Both joints of a clamp cylinder, at its mounting ears and at its rod's fork, turn on the same removable pin in 12 mm H8 bores. Measured from the joint's middle plane, a tongue fills the 19.5 mm gap, the ears bear on the pin from 10 to 22 mm out on each side and end at most 22.4 mm out, and the fork ends at 20 mm; a 1 mm washer and a 3.2 mm split pin go on at each end, and the whole pin must stay within the cylinder's 74 mm width. The load is 3.4 kN across the pin, repeated every minute in a welding fixture, and 6,000 pins are needed each year.

Bending governs. Each ear carries 1.7 kN at about 16 mm from the middle, and each half of the tongue answers at about 4.9 mm. That makes 1.7 kN × 11.1 mm = 19 N·m, or about 111 MPa in a 12 mm pin, roughly a third of the yield of plain C45. No hardening is needed.

The pin is faced and chamfered from bright bar, cross-drilled, ground and zinc plated. Its diameter is 11.94 mm, a d9 fit that slides in by hand and still turns freely.

The wider joint sets the length. Ears and washers take up to 46.8 mm. The split-pin holes are 3.2 mm wide and 50.5 mm apart, so 47.3 mm is free between their inner edges, and the washers keep 0.5 mm of play. Overall length is 57 mm, which leaves metal outside each hole. Chamfers of 1 mm lead both ends into the bores.

The part in FreeCAD (millimetres):

```python
"""Clevis pin, along z from one end; the joint's middle plane is at half its length, z = 28.5."""

import FreeCAD as App
import Part
from FreeCAD import Vector

PIN_D = 12
PIN_L, PIN_PLAY, COTTER_PITCH, COTTER_HOLE_D = 57, 0.06, 50.5, 3.2  # 12 d9
X = Vector(1, 0, 0)

pin = Part.makeCylinder((PIN_D - PIN_PLAY) / 2, PIN_L)
pin = pin.makeChamfer(1, [e for e in pin.Edges if isinstance(e.Curve, Part.Circle)])

PIN_HOLES = [
    Part.makeCylinder(COTTER_HOLE_D / 2, PIN_D + 1, Vector(-PIN_D / 2, 0, (PIN_L + side * COTTER_PITCH) / 2), X)
    for side in (-1, 1)
]

result = pin.cut(PIN_HOLES)
Part.show(result)
```
